Please design the seal between a large porcelain bushing and the steel seat on a transformer's cover. It keeps hot mineral oil in and rain out, and is the only thing between the porcelain and the steel.

Sizes are about the bushing's axis, and heights from the seat's face. The seat is flat, with a 90 mm hole. The porcelain has a spigot of 85 mm that passes down through the hole, with up to 2.5 mm of play to any side. Round the spigot is a flat recess, 132 mm across, whose roof will stand at 4.8 mm once the bushing is drawn down. The recess's rim then hangs at 2 mm, and must not touch the steel.

The oil reaches 100 °C and 30 kPa; winters go down to −25 °C. Flat seals here are squeezed by 10 to 25%. Three per unit, 600 a year.

Mineral oil rules out ordinary rubber, so this is NBR. A plain flat ring is enough between two flat faces, and it is blanked from sheet on a steel-rule die.

The sheet is 6 mm thick. In the 4.8 mm space it is squeezed by 1.2 / 6 = 20%, and it holds the porcelain's rim 2 mm off the steel.

The bore is 85 mm, so the spigot centres the ring. With the bushing in the middle, the ring covers (122 − 90) / 2 = 16 mm of the seat all round; pushed fully aside, it still covers 13.5 mm.

The outside is 122 mm, well short of the recess's 132 mm, because squeezed rubber keeps its volume and has to go somewhere. The free ring has an area of 6015 mm², which grows to 6015 × 6 / 4.8 = 7519 mm². With the spigot in its bore, it spreads outward to about 130 mm and still fits.

The model, in CadQuery:

```python
"""Phase gasket."""

import cadquery as cq

BUSHING_GASKET_T = 6
SPIGOT_PLAY = 5
PHASE = dict(hole=90, skirt_d=152)
b = PHASE
outside = b["skirt_d"] - 30
bore = b["hole"] - SPIGOT_PLAY
height = BUSHING_GASKET_T

result = cq.Workplane("XY").circle(outside / 2).circle(bore / 2).extrude(height)
```
